Where a servo's lead leaves the metal case, it must not chafe, and a tug must not reach the solder joints directly. Origin on the lead's axis at the outer face of the end wall; X points outward.
- Lead: three 1.2 mm cores side by side, 3.6 x 1.2 mm, soldered inside the case.
- Wall: 1.2 mm thick, with a notch 5 mm wide from z −1.5 to 1.5 mm. It is open below until the lower cover closes it at z −1.5.
- Inside the wall, the cover's rim also stands at z −1.5 mm.
- Outside, a mounting tab overhangs by 6.25 mm, and nothing should reach past it.
- Engine vibration, grease, and dust that should stay out.
- The yearly number is 5,000.

The lead needs a soft part that the case itself clamps. NBR rubber resists the grease and is moulded in one piece with its slot.

The neck is 5.2 x 3.3 mm in a 5 x 3 mm notch, and the slot is 3.5 x 1.1 mm for a 3.6 x 1.2 mm lead. Closing the cover squeezes the rubber above and below the lead from 1.1 to 0.9 mm, or 18%, which grips the cores and shuts out dust.

A flange on each side of the wall stops it pulling through. The outer one is 6.4 x 3.7 mm and 1.1 mm thick. The inner one is 0.8 mm thick and extends only sideways and upward, since the cover is in the way below.

Outside, a snout 1.7 mm long tapers from 5.6 x 2.9 to 5 x 2.3 mm, so the lead bends gradually. In all it stands out 2.8 mm, well under the tab.

CAD program (CadQuery, mm):

```python
"""Grommet. Built about the lead's axis (X), from the outside of the end wall."""

import cadquery as cq

WIDTH = 15
END_WALL = 1.2
FLANGE_WIDTH, FLANGE_HEIGHT, FLANGE_THICK, INNER_FLANGE_THICK = 6.4, 3.7, 1.1, 0.8
NECK_WIDTH, NECK_HEIGHT, LEAD_SLOT = 5.2, 3.3, (3.5, 1.1)  # notch and lead squeeze its wall by 18%
SNOUT_LENGTH, SNOUT_ROOT, SNOUT_TIP, GROMMET_BLEND = 1.7, (5.6, 2.9), (5, 2.3), 0.25

flange = (
    cq.Workplane("YZ")
    .rect(FLANGE_WIDTH, FLANGE_HEIGHT)
    .extrude(FLANGE_THICK)
    .edges("|X")
    .fillet(0.4)
    .faces(">X")
    .edges()
    .fillet(GROMMET_BLEND)
)

snout_root = cq.Sketch().rect(*SNOUT_ROOT).vertices().fillet(0.6).reset()
snout_tip = cq.Sketch().rect(*SNOUT_TIP).vertices().fillet(0.6).reset()
snout = (
    cq.Workplane("YZ")
    .workplane(offset=FLANGE_THICK)
    .placeSketch(snout_root, snout_tip.moved(cq.Location(cq.Vector(0, 0, SNOUT_LENGTH))))
    .loft()
    .faces(">X")
    .edges()
    .fillet(GROMMET_BLEND)
)

neck = cq.Workplane("YZ").rect(NECK_WIDTH, NECK_HEIGHT).extrude(-END_WALL)

inner_flange = (
    cq.Workplane("YZ")
    .workplane(offset=-END_WALL)
    .center(0, 0.6 / 2)
    .rect(NECK_WIDTH + 0.8, NECK_HEIGHT + 0.6)
    .extrude(-INNER_FLANGE_THICK)
    .edges("|X")
    .fillet(0.4)
)

lead_slot = cq.Workplane("YZ").slot2D(*LEAD_SLOT).extrude(WIDTH, both=True)

result = flange.union(snout).union(neck).union(inner_flange).cut(lead_slot)
```
